- Purpose: carries an exoskeleton's push from the link beside the thigh to a curved shell behind it.
- Datum: the thigh's middle; X outward to the link, Y rearward, Z along the thigh.
- Shell: its outer face is flat at X 75.5 from Y −15 to 15, then curves at R75.5 about (0, 15). It has M3 screw holes at 28 and 64 degrees round that curve, at Z ±7, with their heads inside.
- Link: a flat face square to X, with two M5 threads 24 mm apart along Y, 7 mm deep.
- Setting: the shell must shift against the link, 12 mm forward and 24 mm back.
- Straps: two, 25 mm wide, cross the shell at Z ±26.
- Force: 670 N fore or aft, along the thigh's middle.
- Volume: 300 a year.

The force acts about 80 mm from the link, so this is a curved cantilever with 670 × 80.5 = 54 N·m at its root. I mill it from 7075-T6 plate, which needs no tool and keeps the wrought strength.

The straps leave 27 mm between them, and the bow takes 26. At the link it is 10 mm thick. Through a countersunk hole the section has about 300 mm³, which gives 180 MPa. The moment falls towards the rear, so the bow thins to 8.5 mm and then 5.5 mm at its tip, 80 degrees round.

Six countersunk M5 holes stand 12 mm apart. Any two that are 24 mm apart fit the link, which gives four positions: 12 forward, middle, 12 back and 24 back. The last hole lies where the curve has begun, so the countersinks are cut deep enough to clear it. Four M3 threads take the shell.

The part in FreeCAD (millimetres):

```python
"""Thigh bow."""

import math

import FreeCAD as App
import Part
from FreeCAD import Vector

CLEAR = {2: 2.4, 3: 3.4, 4: 4.5, 5: 5.5, 6: 6.6}
SUNK = 2.24  # an ISO 10642 head, in screw diameters
CUFF_SCREW_Y = 12
SHELL_T = 2.5
CUFF_FLAT = 30
THIGH_CUFF = dict(radius=73, height=135, opening=243, buckle=290, patch=(262, 320), tail=(8, 75))
SHELL_SCREW_ANGLES = (28, 64)
SHELL_SCREW_Z = 7
BOW_W, BOW_T, BOW_WRAP, BOW_FLAT, BOW_HOLES = 26, (10, 8.5, 5.5), 80, (-44, 29), range(-36, 25, CUFF_SCREW_Y)  # thickness at root, middle and tip


def polar(radius, angle):
    return Vector(radius * math.cos(math.radians(angle)), radius * math.sin(math.radians(angle)), 0)


def holes(shape, mouths, d, depth, lead=0):
    """Holes of one diameter and depth from the mouth down, with a lead-in."""
    for point, way in mouths:
        if lead:
            shape = shape.cut(Part.makeCone(d / 2 + lead, d / 2, lead, point, way))
        shape = shape.cut(Part.makeCylinder(d / 2, depth, point, way))
    return shape


def wide(size):
    return -size / 2, size / 2


REAR = Vector(0, CUFF_FLAT / 2, 0)


def shell_mouths(cuff, off=0):
    return [(REAR + Vector(0, 0, z) + polar(cuff["radius"] + off, a), polar(1, a)) for a in SHELL_SCREW_ANGLES for z in wide(2 * SHELL_SCREW_Z)]


BOW_SINK = 3  # the countersinks begin so far before the bow's flat, as the last lies in its curve


def bow_mouths(cuff, places=BOW_HOLES, off=0):
    return [(Vector(cuff["radius"] + SHELL_T - off, y, 0), Vector(1, 0, 0)) for y in places]


cuff = THIGH_CUFF

inner, (root, middle, tip), (front, heel) = cuff["radius"] + SHELL_T, BOW_T, BOW_FLAT


def at(thickness, angle):
    return REAR + polar(inner + thickness, angle)


corners = [at(0, 0), Vector(inner, front, 0), Vector(inner + root, front, 0), Vector(inner + root, heel, 0)]
outline = Part.Wire([
    Part.LineSegment(corners[0], corners[1]).toShape(),
    Part.LineSegment(corners[1], corners[2]).toShape(),
    Part.LineSegment(corners[2], corners[3]).toShape(),
    Part.Arc(corners[3], at(middle, 45), at(tip, BOW_WRAP)).toShape(),
    Part.LineSegment(at(tip, BOW_WRAP), at(0, BOW_WRAP)).toShape(),
    Part.Arc(at(0, BOW_WRAP), at(0, 45), at(0, 0)).toShape(),
])
outline.translate(Vector(0, 0, -BOW_W / 2))
bow = Part.Face(outline).extrude(Vector(0, 0, BOW_W))

bow = holes(bow, bow_mouths(cuff, off=BOW_SINK), CLEAR[5], root + BOW_SINK + 1, lead=(SUNK * 5 - CLEAR[5]) / 2 + BOW_SINK)
bow = holes(bow, shell_mouths(cuff, SHELL_T - 0.5), 3, root + 2)

result = bow
Part.show(result)
```
